Two cross shafts turn a robot's lifting arms through 45 degrees; the same part serves front and rear, so 1,000 a year. Measure along the axis from the shaft's middle, in mm.

Dry flanged bushes of 20 bore carry it from 138.5 to 160 on each side, and the chassis walls outside them start at 160. An arm 12 thick is welded on at each end, inner face at 124.1. Between its outer face and the bush's flange lie a loose shim ring, 20 x 28 x 2, and 0.4 of play. On the front shaft a lever, also 12 thick, is welded on from -86 to -74. Arm and lever bores will follow your diameters.

A rod pushes on the lever with 2.2 kN, in a plane at -93. The lever passes up to 105 N·m to each arm. Both arms must rise together, within about half a millimetre at 60 from the axis. It runs indoors and nobody will grease it.

Twist decides the diameter, more than strength does. From the lever to the far arm there are 204 mm of shaft. At 25 mm diameter, 105 N·m twists it by 0.4 degrees, which is 0.4 mm at the arm. A 20 mm shaft would give 1 mm.

Torsion is then 34 MPa, and at most 67 in the thinner ends. The rod's push bends the shaft with about 1.8 kN × 69 mm = 123 N·m beside the lever, or 80 MPa. Plain S355 bright bar carries that and welds well, so the body stays as drawn and only the ends are turned.

Each end is turned to 19.96 mm from 124.1 outward, to run in the 20 mm bush. The arm slides onto the same journal and stops against the 25 mm shoulder, which sets the arms' spacing for welding. The shaft is 318 mm long, 1 mm short of the chassis wall at each end, and 1 mm chamfers lead it into the bushes.

The model, in build123d:

```python
"""Lift shaft."""

from build123d import *

THICK = 12
BLOCK = 20
RAIL_Y = 160
SHAFT_D = 25
JOURNAL_D = 20
SHAFT_BUSH = (20, 23, 21.5, 30, 1.5)
PLAY = 0.4
RUN = 0.04
SHIM = (20, 28, 2)
BLOCK_Y = RAIL_Y - BLOCK
ARM_Y = BLOCK_Y - SHAFT_BUSH[4] - SHIM[2] - PLAY - THICK  # inner faces


def turned(*points):
    """A solid of revolution about z through (diameter, z) points."""
    with BuildPart() as solid:
        with BuildSketch(Plane.XZ):
            Polygon(*[(d / 2, z) for d, z in points], align=None)
        revolve()
    return solid.part


end, journal = RAIL_Y - 1, JOURNAL_D - RUN
half = [(0, end), (journal - 2, end), (journal, end - 1), (journal, ARM_Y), (SHAFT_D, ARM_Y)]

result = turned(*[(d, -z) for d, z in half], *half[::-1])
```
